This part insulates a motor winding from the steel walls of its slot. There are twelve slots, so 60,000 parts a year.

Each slot is straight and 110 mm long. With the motor axis as origin and x along the slot's centre, its wall runs through (39.2, ±1.5), (40.5, ±5.4), (55.0, ±9.3) and (57.5, 0), with 1 mm corner radii at the last three. The 3 mm mouth at the inner end must stay open for the winding needle.

The drive runs from a 600 V link, with steep voltage edges. Leave at least 6 mm of surface path from winding to core at both ends. A separate strip will later close the mouth and needs a surface to rest on. Space between wall and winding is 0.5 mm.

The winding runs near 100 °C and is impregnated with resin. The part goes in endwise before winding.

I use 0.5 mm PPSU film, which fills the space allowed and stays stiff well above 100 °C. The section never changes, so the film is drawn through a forming die as an endless profile and cut to length. No mould is needed.

The length is 122 mm: the 110 mm slot plus 6 mm at each end for the surface path.

In section it follows the slot's floor and both sides, with 1 mm radii on the wall side. It then turns in along the tooth tips. These lips are 3.8 mm long and stop about 0.3 mm short of the mouth's corners. The needle's way stays open, the wire is shielded from the tips, and the closing strip gets two faces to lie on. The lips also keep the liner in its slot during winding.

The part in FreeCAD (millimetres):

```python
"""Slot liner."""

import FreeCAD as App
import Part
from FreeCAD import Vector
from math import cos, radians, sin

STACK_L = 110
TEETH, TOOTH_W, SLOT_MOUTH = 12, 10.5, 3
TIP_TOP, FLANK_START, SLOT_FLOOR, SLOT_R = 39.2, 40.5, 55.5, 1
LINER_T, LINER_LIP = 0.5, 3.8
CUFF = 6  # the liner passes each end of the slot by this: the creepage path from winding to core
LINER_L = STACK_L + 2 * CUFF


def turned(point, angle):
    c, s = cos(radians(angle)), sin(radians(angle))
    return Vector(point.x * c - point.y * s, point.x * s + point.y * c, point.z)


HALF_SLOT = 180 / TEETH


def slot_side():
    """One side of a slot that lies along +x: mouth, tip, flank and floor."""
    return [
        Vector(TIP_TOP, -SLOT_MOUTH / 2, 0),
        turned(Vector(FLANK_START, TOOTH_W / 2, 0), -HALF_SLOT),
        turned(Vector(SLOT_FLOOR, TOOTH_W / 2, 0), -HALF_SLOT),
        Vector(SLOT_FLOOR / cos(radians(HALF_SLOT)), 0, 0),
    ]


def liner_path():
    """The corners of the slot wall that a liner lies on, from lip to lip."""
    tip, flank, corner, apex = slot_side()
    lip = flank + (tip - flank).normalize() * LINER_LIP
    side = [lip, flank, corner]
    return [*side, apex, *[Vector(p.x, -p.y, 0) for p in reversed(side)]]


def left_of(direction):
    return Vector(-direction.y, direction.x, 0)


def rounded_path(points, inset):
    """Edges along the points with rounded corners, moved to the left by inset."""
    edges = []
    radius = SLOT_R - inset
    last = points[0] + left_of((points[1] - points[0]).normalize()) * inset
    for before, corner, after in zip(points, points[1:], points[2:]):
        a = (corner - before).normalize()
        b = (after - corner).normalize()
        inward = (b - a).normalize()
        centre = corner + inward * (SLOT_R / cos(a.getAngle(b) / 2))
        start = centre - left_of(a) * radius
        end = centre - left_of(b) * radius
        edges.append(Part.LineSegment(last, start).toShape())
        edges.append(Part.Arc(start, centre - inward * radius, end).toShape())
        last = end
    finish = points[-1] + left_of((points[-1] - points[-2]).normalize()) * inset
    edges.append(Part.LineSegment(last, finish).toShape())
    return edges, points[0] + left_of((points[1] - points[0]).normalize()) * inset, finish


path = liner_path()
wall, wall_start, wall_end = rounded_path(path, 0)
inside, inside_start, inside_end = rounded_path(path, LINER_T)
profile = Part.Wire([
    *wall,
    Part.LineSegment(wall_end, inside_end).toShape(),
    *reversed(inside),
    Part.LineSegment(inside_start, wall_start).toShape(),
])
liner = Part.Face(profile).extrude(Vector(0, 0, LINER_L))

result = liner
Part.show(result)
```
